A drone's canopy is a thin formed lid, 1.2 mm thick, and its front end needs something to stiffen it and hold it down. Datum: centreline, y aft from the wing's leading edge, z up from the ground.

The canopy's outside rises along the centreline from about z = 204 at y = -350 to 209 at y = -340. Under its front edge, the fuselage has a fixed land that runs from y = -355 to -350 on the centreline. The land's rear edge curves aft to both sides and is at y = -349.4 where it is 8 mm from the centreline. The land's underside is 3.4 mm below the outer skin line. At y = -344 the lands on both sides leave 22 mm each way from the centreline.

The crew put the canopy in front end first, tilted about 9°, then swing it down on hooks further aft. Air and the seal lift the front with about 10 N. No tools, and no magnets, since a compass is aboard. Quantity: 60 a year.

The front has to hold without a fastener and let go when the canopy's rear is lifted. A tongue under the fixed land does this.

The piece follows the canopy's double curve, so I sinter it in PA12, which needs no tool and bends without cracking. A rib 8 mm long and about 36 mm wide is bonded across the lid. It is at least 6 mm deep, which stiffens the thin sheet, and it stays clear of the lands at its sides.

From its middle a tongue 16 mm wide runs forward to y = -353.1, so that 3.1 mm of its length lies under the land. It is 1.7 mm thick at the tip, where 0.3 mm is taken off the top so that it enters tilted. It grows thicker toward its shoulder, so with 10 N at a 4 mm lever the stress there stays below 40 / 7.7 = 5 MPa. The shoulder keeps the lid from sliding too far forward. It stands 0.9 mm behind the land on the centreline but only 0.3 mm at the tongue's corners, where the land curves aft, so the lid can slide 0.3 mm.

The model, in CadQuery:

```python
"""Canopy front bow."""

import math
import cadquery as cq

POD_WALL = 1.2
BOND = 0.1
SKIN_BOND = 0.18
DRAFT = 1.5
PARTING, BELLY, RING_Y = 178, 116, 545
POD = [(*row, PARTING) for row in (
    (-368, 4, 174, 182, 2.2, 2.2), (-365, 17, 164, 191, 2.3, 2.4), (-356, 32, 153, 200, 2.4, 2.7), (-340, 46, 141, 209, 2.5, 3),
    (-315, 59, 130, 219, 2.6, 3.4), (-280, 68, 121, 230, 2.7, 3.9), (-230, 74, 117, 241, 2.8, 4.5), (-170, 75, BELLY, 249, 2.8, 5),
    (-70, 75, BELLY, 254, 3, 5), (20, 74, BELLY, 254, 3.3, 5), (80, 72, BELLY, 251, 3.7, 5), (140, 69, BELLY, 245, 3.7, 5),
    (250, 62, BELLY, 236, 3.4, 5), (330, 57, BELLY, 230, 3.1, 5), (450, 49, 130, 222, 2.9, 3.6), (RING_Y, 43, 145, 216, 2.8, 2.8))]
OPENING = [(21, -355, 45), (53, -320, 95), (63, -275, 170), (63, -80, 500), (46, 70, 300), (40, 388, 600), (32, 536, 7)]  # corners in plan: x, y, radius
LAND = 5
SEAL = (3, 1)
COAMING_DEPTH = 2 * POD_WALL + SEAL[1]
CANOPY_BOWS = (-340, -130, 102)
BOW_W, LID_PLAY, TONGUE = 8, 0.3, (16, 4, 2)
END_BOW = (6, 2, 45)
CATCH = (14, 12)


def even(rows, count):
    """Rows at even steps, on curves that pass through the given ones and never overshoot them."""
    steps = [math.hypot(b[0] - a[0], max(abs(v - u) for u, v in zip(a[1:4], b[1:4]))) for a, b in zip(rows, rows[1:])]
    rates = [[(v - u) / h for u, v in zip(a, b)] for a, b, h in zip(rows, rows[1:], steps)]
    slopes = [rates[0], *([2 * p * q / (p + q) if p * q > 0 else 0 for p, q in zip(a, b)] for a, b in zip(rates, rates[1:])), rates[-1]]
    out = []
    for i in range(count):
        s, k = i * sum(steps) / (count - 1), 0
        while k < len(steps) - 1 and s > steps[k]:
            s, k = s - steps[k], k + 1
        t, h = s / steps[k], steps[k]
        out.append([(1 + 2 * t) * (1 - t) ** 2 * a + t * (1 - t) ** 2 * h * p + t * t * (3 - 2 * t) * b + t * t * (t - 1) * h * q
                    for a, b, p, q in zip(rows[k], rows[k + 1], slopes[k], slopes[k + 1])])
    return out


def sunk(rows, wall):
    """The rows of the room inside a wall."""
    out = []
    for k, (y, half, z0, z1, above, below, mid) in enumerate(rows):
        a, b = rows[max(k - 1, 0)], rows[min(k + 1, len(rows) - 1)]
        leans = [math.atan2(way * (b[i] - a[i]), b[0] - a[0]) for i, way in ((1, 1), (2, -1), (3, 1))]
        back = math.sin(sum(leans) / 3)
        side, low, high = (wall * (1 - back * math.sin(t)) / math.cos(t) for t in leans)
        fuller = [-1 / math.log2((size * 0.5 ** (1 / power) - inset / math.sqrt(2)) / (size - inset))  # keeps the wall even round the shoulders
                  for power, size, inset in ((above, half + z1 - mid, side + high), (below, half + mid - z0, side + low))]
        out.append((y + wall * back, half - side, z0 + low, z1 - high, *fuller, mid))
    return out


def between(rows, at):
    """The row whose first number is at."""
    k = min(max(sum(r[0] <= at for r in rows), 1), len(rows) - 1)
    t = (at - rows[k - 1][0]) / (rows[k][0] - rows[k - 1][0])
    return [a + (b - a) * t for a, b in zip(rows[k - 1], rows[k])]


def oval(row):
    """The upper half of a fuselage section; it leans in from the widest line by the draft."""
    y, half, _, z1, power, _, mid = row
    high = z1 - mid
    lean = math.tan(math.radians(DRAFT)) * high
    fine = []
    for k in range(401):
        t = k * math.pi / 400
        rise = math.sin(t) ** (2 / power) if 0 < k < 400 else 0
        fine.append(((half - lean * rise) * math.copysign(abs(math.cos(t)) ** (2 / power), math.cos(t)), y, mid + high * rise))
    run = [0]
    for a, b in zip(fine, fine[1:]):
        run.append(run[-1] + math.dist(a, b))
    spots = [(s, *p) for s, p in zip(run, fine)]
    points = [cq.Vector(*p) for p in (fine[0], *(between(spots, run[-1] * k / 16)[1:] for k in range(1, 16)), fine[-1])]
    ways = [cq.Vector(-lean, 0, way * high).normalized() * (run[-1] / 16) for way in (1, -1)]
    arch = cq.Edge.makeSpline(points, tangents=ways, parameters=list(range(17)), scale=False)
    return cq.Wire.assembleEdges([arch, cq.Edge.makeLine(points[-1], points[0])])


def hull(rows):
    return cq.Solid.makeLoft([oval(row) for row in rows])


def room_row(y, depth=POD_WALL + SKIN_BOND):
    """The section that frames may fill at y, or the one at another depth under the skin."""
    return between(sunk(even(POD, 400), depth), y)


def half_width(row, z):
    """Half the width of a section at z, above its widest line."""
    _, half, _, z1, power, _, mid = row
    rise = min((z - mid) / (z1 - mid), 1)
    return (half - math.tan(math.radians(DRAFT)) * (z - mid)) * (1 - rise ** power) ** (1 / power)


def height(row, x):
    """The top of a section at x."""
    low, high = row[6], row[3]
    while high - low > 0.005:
        z = (low + high) / 2
        low, high = (z, high) if half_width(row, z) > x else (low, z)
    return low


def opening_half(y):
    """Half the width between the fixed lands, in the round of the front corner."""
    (x0, y0, radius), (x1, y1, _) = OPENING[:2]
    middle = x0 - radius * math.tan(math.atan2(y1 - y0, x1 - x0) / 2)
    return middle + math.sqrt((radius - LAND) ** 2 - (y0 + radius - y) ** 2)


def hook_place(y):
    """x of the face that a lid's hook slides down."""
    return opening_half(y - CATCH[1] / 2) - BOND  # the opening is narrowest at the front of the catch


def lid_bow(y, depth):
    # The rib that stiffens a lid. This one has no hooks, and hook_place only sets its half width
    ends = [room_row(y + way * BOW_W / 2) for way in (-1, 1)]
    half = hook_place(y) - LID_PLAY
    crown = [(half * k / 3, min(height(row, abs(half * k / 3)) for row in ends) - depth) for k in range(-3, 4)]
    side = (
        cq.Workplane("XZ", origin=(0, y, 0))
        .spline(crown)
        .lineTo(half, 300)
        .lineTo(-half, 300)
        .close()
        .extrude(BOW_W, both=True)
    )
    return cq.Workplane(obj=hull(ends)).intersect(side)


y = CANOPY_BOWS[0]
edge = OPENING[0][1]

# At the canopy's front end: the tongue slides under the fixed land
way, (width, reach, thick) = math.copysign(1, edge - y), TONGUE
stop = edge - way * (LAND + 3 * LID_PLAY)
tip = stop + way * reach
under = {at: height(room_row(at, COAMING_DEPTH + LID_PLAY / 2), width / 2) for at in (y, stop, tip)}
tongue = (
    cq.Workplane("YZ")
    .polyline([(tip, under[tip] - LID_PLAY), (stop, under[stop]), (stop, under[stop] + 1.5), (y, under[y] + 1), (y, under[stop] - thick), (tip, under[tip] - thick)])
    .close()
    .extrude(width / 2, both=True)
)

result = lid_bow(y, END_BOW[0]).union(tongue)
```
